A motor has to drive a diaphragm pump's rod up and down by 2.3 mm. Design the piece between them.

Measured from the motor's face: a 2 mm mounting plate lies on it, and the plain 2.0 mm shaft ends at 8 mm. The rod's eye is acetal, bore 6.1 mm and 2.8 mm wide, centred at 4.5 mm. Motor and rod are already in place when this piece goes on, so it has to pass through the eye from the open end. It must then stay fixed on the shaft, yet come off for repair.

The rod pushes and pulls with up to 5 N at 1700 to 1850 rpm, for thousands of hours, greased. It mustn't rub on the mounting plate. We build 20,000 pumps a year, one piece in each.

Because it must slip through the eye, the outside is one plain cylinder, 5.9 mm across, with nothing standing proud. The shaft's bore lies 1.15 mm off centre, half the stroke.

Free-cutting brass turns cleanly to a smooth journal and holds a small thread. Against greased acetal the pressure is low: 5 N on 5.9 x 2.8 mm is 0.3 MPa. The bore is reamed to 2.02 mm and leaves 0.8 mm of wall on the thin side.

An M2 set screw holds it and can be undone. It enters from the thick side, where the wall is 3.1 mm, so a 3 mm screw ends just below the surface. The length of 6.5 mm makes room for it beyond the eye. With 0.5 mm left to the mounting plate, the eye covers the journal from 0.6 to 3.4 mm, and the screw hole starts at 3.5 mm. A small chamfer leads the piece into the eye.

The model, in FreeCAD:

```python
"""Eccentric. z runs along the journal's axis, away from the motor; z = 0 is the chamfered end, 2.5 mm from the motor's face."""

import FreeCAD as App
import Part
from FreeCAD import Vector

THROW = 1.15
JOURNAL_R = 2.95
ECCENTRIC_L = 6.5
ECCENTRIC_BORE_R = 1.01
SET_SCREW_Z = 4.5

body = Part.makeCylinder(JOURNAL_R, ECCENTRIC_L)
body = body.makeChamfer(0.2, [e for e in body.Edges if e.CenterOfMass.z < 0.01])

bore = Part.makeCylinder(ECCENTRIC_BORE_R, ECCENTRIC_L + 2, Vector(THROW, 0, -1))
body = body.cut(bore)

# M2, starting 1 mm outside the journal
set_screw = Part.makeCylinder(
    1,
    JOURNAL_R + THROW - 0.2 + 1,
    Vector(-JOURNAL_R - 1, 0, SET_SCREW_Z),
    Vector(1, 0, 0),
)
result = body.cut(set_screw)

Part.show(result)
```
